We need the feet of a therapy station that stands astride a treadmill. Each foot lies on the floor against an upright plate and carries it.

Measure from the floor and the plate's middle. The plate is 150 mm wide, and its lower edge is 5 mm up. It has two 6.6 mm holes at ±57 mm, 20 mm up. The station's other joints use M6 nuts, 22 mm long, with the thread 14 mm from the longer end.

Between the plate and the treadmill are 48 mm; nothing may touch the treadmill. Design for 400 N down on one foot, which covers a caught fall on an uneven floor. The station is used indoors. Forty feet a year.

A foot needs a flat underside, a fixing 20 mm up and no special tooling. Slotted 40 × 40 mm extrusion in 6063-T6 has all of that: its side slot runs exactly 20 mm above the floor, in line with the plate's holes. The only work is a square saw cut, so nothing is drilled or tapped.

The width of 40 mm leaves 8 mm to the treadmill.

The length is 160 mm. A nut with its longer end outward reaches 57 + 14 = 71 mm from the middle, so either way round it lies wholly in the slot, with at least 9 mm to spare. The foot also stands 5 mm past the plate at each end, and the plate's corners don't lead.

The 8 mm slot underneath does no harm: the load rests on the flats beside it.

CAD program (OpenSCAD, mm):

```openscad
// Foot rail, drawn on end: z runs along its length, from the plate's middle. The origin is on the rail's axis, 20 mm above the floor; all four sides are alike.

$fn = 96;

RAIL = 40;
SLOT_W = 8;
SLOT_LIP = 4.5;
SLOT_ROOM = 20;
SLOT_DEEP = 12.2;
RAIL_CORE = 6.8;
RAIL_CORNER = [15, 5];
FOOT_L = 160;

// The outline of the extrusion, corner by corner, and its holes.
module rail_section() {
    half = RAIL / 2;
    lip = RAIL / 2 - SLOT_LIP;
    floor_y = RAIL / 2 - SLOT_DEEP;
    slot = [
        [half - 1.5, half],
        [SLOT_W / 2, half],
        [SLOT_W / 2, lip],
        [SLOT_ROOM / 2, lip],
        [SLOT_ROOM / 2, lip - 3],
        [SLOT_ROOM / 2 - lip + 3 + floor_y, floor_y]
    ];
    side = concat(slot, [for (i = [len(slot) - 1 : -1 : 0]) [-slot[i][0], slot[i][1]]]);
    outline = [
        for (a = [0, 90, 180, 270], p = side)
            [p[0] * cos(a) - p[1] * sin(a), p[0] * sin(a) + p[1] * cos(a)]
    ];

    difference() {
        polygon(outline);
        circle(d = RAIL_CORE);
        for (x = [-1, 1], y = [-1, 1])
            translate([x * RAIL_CORNER[0], y * RAIL_CORNER[0]])
                circle(d = RAIL_CORNER[1]);
    }
}

linear_extrude(height = FOOT_L, center = true)
    rail_section();
```
